- Frame of a sliding keg coupler: hooks under the keg's flange, guides the probe that opens the valve, admits gas, carries the lever.
- Datum: valve axis; z = 0 lies 10 mm below the flange's top face. The keg enters from +x.
- Keg flange: 74.5 mm across, 5 mm thick.
- Probe: 23.42 mm; its 37 mm flange's top travels from z = 14.5 to 25.7. O-rings 23.5 × 1.8 at z = 40 and 69, gas entering between.
- Keg seal: rim 48.8 × 2.8 mm, centred at z = 12.5.
- Gas port: G5/8 male, holding a valve 10 mm wide, 16 mm long.
- Hinge pin: 5.92 mm at x = 26, z = 86; lever eyes 19.2 mm apart.
- Latch plate, 14.4 mm between walls, slotted 9 mm. Latched: top edge at x = −22.4, z = 55.4, falling 16° outwards, 230 N. Lever up: lower front edge at x = −23.2, z = 75.5.
- Flange pull 770 N; 3 bar; wet; 10,000 a year.

Hook, bore, port, hinge and latch all have to hold their places to one another, so I make them one investment casting in stainless 304 and machine the bores, the grooves, the port and the keg's slot.

The slot is 75 mm across and 5.3 mm high. Its skirt covers half the circle and runs on in horns to x = 17, so the lip supports the flange on both sides of the probe's axis. A bevel on each end of the lip leads the rim in.

The seal's groove, 48.4 × 2.5 mm, grips its rim both ways. O-ring grooves of 26.55 mm leave 1.565 mm for the 1.8 mm cord, a 13% squeeze.

The gas branch rises 15°. The hinge boss is 18.6 mm wide, 0.3 mm clear of each eye, on a 4.5 mm web.

The latch post is 8.2 mm thick to enter the 9 mm slot. Its foot slopes 16° to lie flat on the plate, with 2.3 mm of catch. Two stubs, 13.8 mm across, guide the plate's walls, and a tooth under each holds the lever up.

CAD program (CadQuery, mm):

```python
"""Body."""

import cadquery as cq
from math import radians, sin, sqrt, tan

PORT_D = 22.91
PORT_RELIEF_D, PORT_RELIEF, PORT_CHAMFER = 20, 3, 1.3
GASKET_T = 2
GASKET_SQUEEZE = 0.3
SKIRT_R, PLATE_R, FOOT_H, HORN = 40, 37.5, 13.2, 17
KEG_FACE, SLOT_R, LIP_R, LIP_T = 10, 37.5, 34.8, 4.7  # for a rim 5 thick
RAMP_L, RAMP_W = 8, 2.2  # a 45 degree bevel on each end of the lip leads the rim in
RECESS_D, RECESS_TOP, SEAL_GROOVE_D, SEAL_GROOVE_W, SEAL_GROOVE_Z = 45, 15, 48.4, 2.5, 12.5  # the keg seal's rim snaps into the groove
CHAMBER_D, CHAMBER_CONE, THROAT_D, THROAT_TOP = 44, 1.5, 33, 32.5
STEP_R, STEP_Z, STEP_ROOT_Z = 26.2, 25.3, 27.5
DRUM_R, DRUM_Z = 18.5, 39
NECK_FOOT_R, NECK_FOOT_Z, NECK_R, NECK_Z, NECK_TOP = 14, 42, 14.5, 53, 72.8
BORE_D = 23.5
RING_Z, GROOVE_D, GROOVE_W = (40, 69), 26.55, 2.4  # for O-rings AS568-021, squeezed 13 %; fitted, their bore clears the probe's thread and slots
BRANCH_Z, BRANCH_TILT = 51, 15
BRANCH_D, COLLAR_D, COLLAR_FROM, COLLAR_TO, GAS_ADAPTOR_AT = 20, 23, 27, 41.3, 41.6
GAS_BORE, GAS_BORE_FROM, GAS_HOLE = 16, 17, 6
HINGE_X, HINGE_Z, HINGE_D = 26, 86, 6
BOSS_D, BOSS_W, WEB_T, WEB_X = 12, 18.6, 4.5, 28
POST_OUT, POST_IN, POST_T, POST_TOP = -24.7, -14.8, 8.2, 97.5
STUB_X, STUB_Z, STUB_D, STUB_SPAN = -22, 83.7, 5.2, 13.8  # the stubs pass between the trigger's walls, 0.3 clear, and guide it
DETENT_OUT, DETENT_SLOPE, DETENT_H = -25, 42, 11  # a tooth under each stub holds the lever up by the trigger's floor
LEVER_TILT = 11  # below level, latched
LEVER_RISE = 13.5
LUG_AT = 26.5
LIFT = LEVER_TILT + LEVER_RISE
STROKE = LUG_AT * (sin(radians(LEVER_RISE)) + sin(radians(LEVER_TILT)))
PIVOT_X = -56
PIVOT_Z = -2.5
TRIGGER_TILT = 16
SHEET = 1.5
BEND_R = 1.5
TRIGGER_H = 20
FRONT = 8
LATCH_PLAY = 0.05
FLOOR = SHEET - TRIGGER_H
FLANGE_D = 37
FLANGE_Z = 13
FLANGE_T = 1.5
SOCKET = 12
PORT_DEPTH = SOCKET - GASKET_T + GASKET_SQUEEZE
BRANCH_END = GAS_ADAPTOR_AT + PORT_DEPTH
CHAMBER_TOP = FLANGE_Z + FLANGE_T + STROKE  # the probe's flange stops here
ON_BRANCH = cq.Location((0, 0, BRANCH_Z), (0, 1, 0), 90 - BRANCH_TILT)
ON_LEVER = cq.Location((HINGE_X, 0, HINGE_Z), (0, 1, 0), -LEVER_TILT)
TRIGGER_IN_LEVER = cq.Location((PIVOT_X, 0, PIVOT_Z), (0, 1, 0), LEVER_TILT - TRIGGER_TILT)
ON_TRIGGER = ON_LEVER * TRIGGER_IN_LEVER
ON_RAISED_TRIGGER = ON_LEVER * cq.Location((0, 0, 0), (0, 1, 0), LIFT) * TRIGGER_IN_LEVER


def outline(points):
    """A face through (x, y) corners; a third number rounds that corner."""
    corners = [p[:2] for p in points]
    sketch = cq.Sketch().polygon(corners + corners[:1])
    for x, y, radius in (p for p in points if len(p) == 3):
        sketch = sketch.reset().vertices(cq.NearestToPointSelector((x, y, 0))).fillet(radius)
    return sketch.reset()


def turned(points):
    """A solid of revolution about z through (r, z) corners."""
    return cq.Workplane("XZ").placeSketch(outline(points)).revolve(360, (0, 0, 0), (0, 1, 0))


def slab(points, width):
    """A plate through (x, z) corners, centred on y = 0."""
    return cq.Workplane("XZ", origin=(0, width / 2, 0)).placeSketch(outline(points)).extrude(width)


def horseshoe(radius, end, z=0):
    """Half a disc that runs on straight to x = end."""
    return (
        cq.Workplane("XY", origin=(0, 0, z))
        .moveTo(0, radius)
        .threePointArc((-radius, 0), (0, -radius))
        .lineTo(end, -radius)
        .lineTo(end, radius)
        .close()
    )


def port_thread(start, end):
    """(r, z) corners of a G5/8 male end: relief, thread and chamfer."""
    r = PORT_D / 2
    return [(PORT_RELIEF_D / 2, start), (PORT_RELIEF_D / 2, start + PORT_RELIEF), (r, start + PORT_RELIEF), (r, end - PORT_CHAMFER), (r - PORT_CHAMFER, end)]


def drill_point(d, to_d, z, way=1):
    """(r, z) corners where a hole ends at z in a 140 degree point and a smaller one goes on."""
    return [(d / 2, z), (to_d / 2, z + way * (d - to_d) / 2 * tan(radians(20)))]


def body_outside():
    """The body as cast, before its hollows and the threaded end of its branch."""
    foot_x, _, foot_z = (ON_TRIGGER * cq.Location((0, 0, FLOOR + LATCH_PLAY))).toTuple()[0]
    catch = lambda x: foot_z + (x - foot_x) * tan(radians(TRIGGER_TILT))
    front = FRONT + (FLOOR + BEND_R + TRIGGER_H) * tan(radians(TRIGGER_TILT))
    floor_x, _, floor_z = (ON_RAISED_TRIGGER * cq.Location((front, 0, -TRIGGER_H - LATCH_PLAY))).toTuple()[0]
    detent = lambda x: floor_z + (x - floor_x) * tan(radians(DETENT_SLOPE))
    # Foot: plate and skirt
    horn_y = sqrt(PLATE_R**2 - HORN**2)
    body = (
        cq.Workplane("XY")
        .moveTo(0, SKIRT_R)
        .threePointArc((-SKIRT_R, 0), (0, -SKIRT_R))
        .lineTo(HORN, -SKIRT_R)
        .lineTo(HORN, -horn_y)
        .threePointArc((PLATE_R, 0), (HORN, horn_y))
        .lineTo(HORN, SKIRT_R)
        .close()
        .extrude(FOOT_H)
    )
    body = body.edges("|Z").edges(">X").fillet(1.2)
    body = body.faces(">Z").edges().fillet(1)
    body = body.faces("<Z").edges().fillet(0.6)
    # Steps and neck
    body = body.union(turned([(0, FOOT_H - 1), (STEP_R + 3, FOOT_H - 1), (STEP_R + 3, FOOT_H), (STEP_R, FOOT_H, 2), (STEP_R, STEP_Z, 1.5), (DRUM_R, STEP_ROOT_Z, 2.5), (DRUM_R, DRUM_Z, 2),
                              (NECK_FOOT_R, NECK_FOOT_Z, 2), (NECK_FOOT_R, NECK_Z - 0.5, 2), (NECK_R, NECK_Z + 0.5, 2), (NECK_R, NECK_TOP, 1), (0, NECK_TOP)]))
    # Gas branch
    branch = turned([(0, 0), (BRANCH_D / 2, 0), (BRANCH_D / 2, COLLAR_FROM - 0.6, 0.8), (COLLAR_D / 2, COLLAR_FROM + 0.6, 1.2), (COLLAR_D / 2, COLLAR_TO), (0, COLLAR_TO)])
    body = body.union(branch.val().moved(ON_BRANCH))
    body = body.edges("%BSPLINE").filter(lambda e: e.Center().x > 0 and e.Center().z > FOOT_H + 1).fillet(1.2)
    # Hinge boss on its web
    web = slab([(BORE_D / 2, BRANCH_Z + 8), (WEB_X, BRANCH_Z + 8), (WEB_X, NECK_TOP + 1, 10), (HINGE_X + 4, HINGE_Z), (HINGE_X - 4.5, HINGE_Z), (NECK_R + 1, NECK_TOP - 1.5, 2), (BORE_D / 2, NECK_TOP - 1.5)], WEB_T)
    web = web.edges().filter(lambda e: abs(e.Center().y) > 1 and e.Center().x > NECK_R and BRANCH_Z + 9 < e.Center().z < HINGE_Z - 1).fillet(1.2)
    boss = cq.Workplane("XZ", origin=(HINGE_X, 0, HINGE_Z)).cylinder(BOSS_W, BOSS_D / 2).edges("%CIRCLE").fillet(0.8)
    # Latch post; its foot is square to the line from the trigger's pivot, so the load can't turn the trigger out
    post = slab([(POST_OUT, catch(POST_OUT)), (-BORE_D / 2, catch(-BORE_D / 2)), (-BORE_D / 2, NECK_TOP - 1.5), (POST_IN, NECK_TOP - 1.5), (POST_IN, POST_TOP, 2.8), (POST_OUT, POST_TOP, 2.8)], POST_T)
    post = post.edges().filter(lambda e: abs(e.Center().y) > 1 and e.Center().x < POST_IN + 0.1 and e.Center().z > NECK_Z + 8).fillet(0.8)
    stubs = cq.Workplane("XZ", origin=(STUB_X, 0, STUB_Z)).cylinder(STUB_SPAN, STUB_D / 2).edges("%CIRCLE").fillet(1)
    # Teeth: the raised trigger springs over them; a squeeze, or a firm push on the lever, takes it off again
    back = STUB_X + STUB_D / 2
    teeth = slab([(DETENT_OUT, detent(DETENT_OUT), 0.8), (back, detent(back) - DETENT_H, 0.5), (back, detent(back), 0.5)], STUB_SPAN)
    return body.union(web).union(boss).union(post).union(stubs).union(teeth)


def body_hollow():
    """(r, z) corners of the room inside the body, from the keg's face up."""
    return [(0, KEG_FACE), (RECESS_D / 2, KEG_FACE), (RECESS_D / 2, RECESS_TOP), (CHAMBER_D / 2, RECESS_TOP), (CHAMBER_D / 2, CHAMBER_TOP - CHAMBER_CONE, 1.5),
            (FLANGE_D / 2 + 0.3, CHAMBER_TOP), (THROAT_D / 2, CHAMBER_TOP, 0.8), (THROAT_D / 2, THROAT_TOP, 2), (BORE_D / 2, THROAT_TOP + (THROAT_D - BORE_D) / 2), (BORE_D / 2, NECK_TOP), (0, NECK_TOP)]


body = body_outside()
thread = turned([(0, COLLAR_TO), *port_thread(COLLAR_TO, BRANCH_END), (0, BRANCH_END)])
body = body.union(thread.val().moved(ON_BRANCH))
# Mouth for the keg's flange, and the slot above the lip
body = body.cut(horseshoe(LIP_R, SKIRT_R).extrude(KEG_FACE))
body = body.cut(cq.Workplane("XY", origin=(HORN, 0, 0)).box(SKIRT_R, 2 * LIP_R + 4, KEG_FACE, centered=(False, True, False)))
body = body.cut(horseshoe(SLOT_R, SKIRT_R, LIP_T).extrude(KEG_FACE - LIP_T))
ramp = (
    cq.Workplane(cq.Plane(origin=(HORN - RAMP_L, LIP_R, LIP_T), xDir=(-RAMP_W, RAMP_L, 0), normal=(RAMP_L, RAMP_W, 0)))
    .polyline([(0, 0), (-LIP_T, 0), (-LIP_T, -LIP_T)])
    .close()
    .extrude(2 * RAMP_L)
)
body = body.cut(ramp).cut(ramp.mirror("XZ", (0, 0, 0)))
# Seal recess, gas chamber and bore
body = body.cut(turned(body_hollow()))
body = body.cut(cq.Workplane("XY", origin=(0, 0, SEAL_GROOVE_Z)).cylinder(SEAL_GROOVE_W, SEAL_GROOVE_D / 2))
for z in RING_Z:
    body = body.cut(cq.Workplane("XY", origin=(0, 0, z)).cylinder(GROOVE_W, GROOVE_D / 2))
# Room for the duckbill, and the gas inlet between the O-rings
inlet = turned([(0, 0), (GAS_HOLE / 2, 0), *drill_point(GAS_BORE, GAS_HOLE, GAS_BORE_FROM, -1)[::-1], (GAS_BORE / 2, BRANCH_END), (0, BRANCH_END)])
body = body.cut(inlet.val().moved(ON_BRANCH))
body = body.cut(cq.Workplane("XZ", origin=(HINGE_X, 0, HINGE_Z)).cylinder(BOSS_W, HINGE_D / 2))

result = body
```
